- Carries the drive from a yoke in front of a gripper to the jaw inside. Distances count from the yoke's outer face.
- Yoke: 7.5 thick, 5 mm hole, a permanent joint.
- Jaw: flat face at 31.5. An M3 screw comes through it from behind and stands out 5.5 mm toward the yoke.
- In between, a bronze bush of 5 mm bore, 10 long, in the body's wall. Its bore isn't cut in line with that of the piston rod, which sits in the same yoke.
- Loads: 138 N pushing the jaw, 161 N pulling it, about 1.2 N m of bending.
- 10 mm stroke, greased for life, some chips about.
- 1,000 a year.

Because the bush may lie slightly off line, the running length is ground to 4.9 mm. That 0.1 mm of play stops the two rods in the yoke from binding. Bending of 1.2 N m gives 1,200 / 9.9 = 121 MPa round the M3 thread, moderate for tempered stainless 420, which also resists rust where the rod leaves the body.

The yoke end is 5.03 mm over 7.5 mm and is pressed in. At 31.5 mm the rod ends in a flat that butts on the jaw. Thrust passes through this face; the screw carries the pull and holds the joint shut against the bending. The M3 thread is 6.5 deep, 1 mm more than the screw reaches, so the screw clamps before it bottoms.

The rod starts as bright bar, faced and tapped; seat and running length are ground in one holding.

CAD program (build123d, mm):

```python
"""Push rod."""

from typing import NamedTuple
from build123d import *

class Bore(NamedTuple):
    """A plain hole with a 90 degree chamfer, mouth across."""
    d: float
    depth: float
    mouth: float = 0


class Thread(NamedTuple):
    """A tapped hole; the tap drill goes on to the drilled depth."""
    d: float
    pitch: float
    depth: float
    drilled: float
    mouth: float


RIGHT = (1, 0, 0)
REAR = (0, 1, 0)
UP = (0, 0, 1)
STANDING = (Align.CENTER, Align.CENTER, Align.MIN)
HANGING = (Align.CENTER, Align.CENTER, Align.MAX)
TIGHT = 0.03
EASY = 0.1  # play in the bronze bush, whose bore is not cut in line with the piston rod's
LENGTH = 70
END = LENGTH / 2
YOKE_THICK = 7.5
YOKE_GAP = 1
YOKE_Y = -END - YOKE_GAP - YOKE_THICK
YOKE_EDGE = 0.2
PUSH_D = 5
PUSH_THREAD = Thread(3, 0.5, 6.5, 8, 3.2)
JAW_LENGTH = 11
JAW_GAP = 2
JAW_INNER = -JAW_GAP / 2
JAW_OUTER = JAW_INNER - JAW_LENGTH
PUSH_LENGTH = JAW_OUTER - YOKE_Y


def facing(way, point):
    """The frame at a point whose z axis looks the given way."""
    return Location(Plane(origin=point, x_dir=REAR if way[0] else RIGHT, z_dir=way))


def drill(bore, way, *points):
    """Plain holes in a face that looks the given way."""
    with Locations(*(facing(way, point) for point in points)):
        if bore.mouth:
            CounterSinkHole(bore.d / 2, bore.mouth / 2, bore.depth, 90)
        else:
            Cylinder(bore.d / 2, bore.depth, align=HANGING, mode=Mode.SUBTRACT)


def tap(thread, way, *points):
    """Tapped holes, at the major diameter."""
    drill(Bore(thread.d - thread.pitch, thread.drilled), way, *points)
    drill(Bore(thread.d, thread.depth, thread.mouth), way, *points)


def rim(piece, end):
    """The outer edge of a piece's lowest (0) or highest (-1) face."""
    return piece.faces().sort_by(Axis.Z)[end].outer_wire().edges()


with BuildPart() as rod:
    Cylinder((PUSH_D + TIGHT) / 2, YOKE_THICK, align=STANDING)
    Cylinder((PUSH_D - EASY) / 2, PUSH_LENGTH, align=STANDING)
    chamfer(rim(rod, 0) + rim(rod, -1), YOKE_EDGE)
    tap(PUSH_THREAD, UP, (0, 0, PUSH_LENGTH))

result = rod.part
```
